- Holds a flexible spray rod under a drone's motor pod.
- Datum: the pod's flat underside at z 0, on the rod's axis.
- Rod's root: silicone, with a flange 31.6 mm across and 4 mm thick against the pod. Below it a 20 mm neck runs down to z -53.5.
- The flange must be held firmly enough to seal the pod's two screw holes.
- Screws: two 2.9 x 13 tapping screws come from inside the pod at y ±12.8, pass through the flange and reach to z -10.8.
- Load: rod and nozzle weigh about 0.1 kg and hang 240 mm down. Crop knocks them aside, and the neck has to bend without being cut.
- Pesticide, vibration, sun. Yearly need: 12,000.

The silicone does the sealing and the bending. This piece only has to squeeze it evenly and give it a smooth edge to bend over.

It is a funnel-shaped collar in moulded PA6-GF30, 36 mm across and 14 mm high. Its rim meets the pod, and the pocket inside is 3.2 mm deep for the 4 mm flange. The squeeze is therefore always a fifth, however hard the screws are driven.

The neck passes through a 20.2 mm hole that opens out toward the lower end, by a bevel 0.6 mm wide and 1.5 mm high. Alone, that wouldn't be enough: the bevel leans only 22°, and a rod pushed further aside would bend the neck over a sharp lip at z -14, which can cut the silicone. Both edges of the bevel are therefore rounded to a radius of 1.5 mm. The lower round runs out into the flat underside, so the neck meets no sharp edge even when it is bent by nearly 90°.

The screws cut their own thread in two 2.4 mm pilots, which end at z -11.2, just beyond the screws' reach. Between these bosses the collar is cored out, so the walls stay thin and don't sink.

The part in build123d (millimetres):

```python
"""Rod adapter. A funnel under the pod; its collar squeezes the flange of the rod's root by a fifth. Its rim is at z = 0."""

import math
from build123d import *

DRAFT = 1
GATE_LAND = 1.2
SMALL_PILOT = 2.4
ADAPTER_D, ADAPTER_H, ADAPTER_SCREW_Y, ADAPTER_POCKET = 36, 14, 12.8, 3.2
ROOT_D = 20
LIP_ROUND = 1.5  # the silicone neck bends over it
ADD = Mode.ADD
CUT = Mode.SUBTRACT


def tan(angle):
    return math.tan(math.radians(angle))


def turned(profile, way=Plane.XY, mode=ADD):
    """Revolves a profile of (radius, height) about the normal of way, into the part being built."""
    section = Face(Wire.make_polygon([(r, 0, z) for r, z in profile]))
    add(way * Solid.revolve(section, 360, Axis.Z), mode=mode)


def peg(d, start, end, way=Plane.XY, mode=ADD, draft=0):
    """A round boss or hole, d across at start, that narrows toward end by its draft."""
    turned([(0, start), (d / 2, start), (d / 2 - abs(end - start) * tan(draft), end), (0, end)], way, mode)


def bore(d, start, end, way=Plane.XY, draft=0):
    peg(d, start, end, way, CUT, draft)


def outline(points, radius=0):
    """A flat polygon with rounded corners."""
    face = Face(Wire.make_polygon([(x, y, 0) for x, y in points]))
    return face.fillet_2d(radius, face.vertices()) if radius else face


def oblong(width, length, radius=0, x=0, y=0):
    return outline([(x + i * width / 2, y + j * length / 2) for i, j in ((-1, -1), (1, -1), (1, 1), (-1, 1))], radius)


def slab(face, start, end, way=Plane.XY, mode=ADD, draft=0):
    """Extrudes a flat outline from start to end along the normal of way; it narrows toward end by its draft."""
    solid = Solid.extrude(Pos(0, 0, start) * face.faces()[0], (0, 0, end - start))
    if draft:
        sides = [side for side in solid.faces() if abs(side.normal_at().Z) < 0.5]
        solid = solid.draft(sides, Plane((0, 0, start), z_dir=(0, 0, end - start)), draft)
    add(way * solid, mode=mode)


ADAPTER_SCREWS = [(0, j * ADAPTER_SCREW_Y) for j in (-1, 1)]

r, hole, seat = ADAPTER_D / 2, ROOT_D / 2 + 0.1, -ADAPTER_POCKET
with BuildPart() as coring:
    turned([(hole + 2, seat), (r - 1.9, seat), (r - 2.7, -7), (r - 4.4, -10), (hole + 2.3, -10)])
    with Locations(*ADAPTER_SCREWS):
        slab(oblong(6.4, 10), -ADAPTER_H, 0, mode=CUT, draft=DRAFT)
with BuildPart() as adapter:
    turned([(r - 1.7, 0), (r, 0), (r, -GATE_LAND), (r - 0.6, -7.4), (r - 2.6, -11.4), (hole + 2, -ADAPTER_H), (hole + 0.8, -ADAPTER_H), (hole + 0.2, 1.5 - ADAPTER_H), (hole, seat), (r - 1.9, seat)])
    fillet(adapter.edges().filter_by(GeomType.CIRCLE).filter_by_position(Axis.Z, -ADAPTER_H - 0.1, 1.6 - ADAPTER_H).sort_by(SortBy.RADIUS)[:2], LIP_ROUND)  # both edges of the hole's bevel
    add(coring.part, mode=CUT)
    with Locations(*ADAPTER_SCREWS):
        bore(SMALL_PILOT, 0, -11.2)

result = adapter.part
```
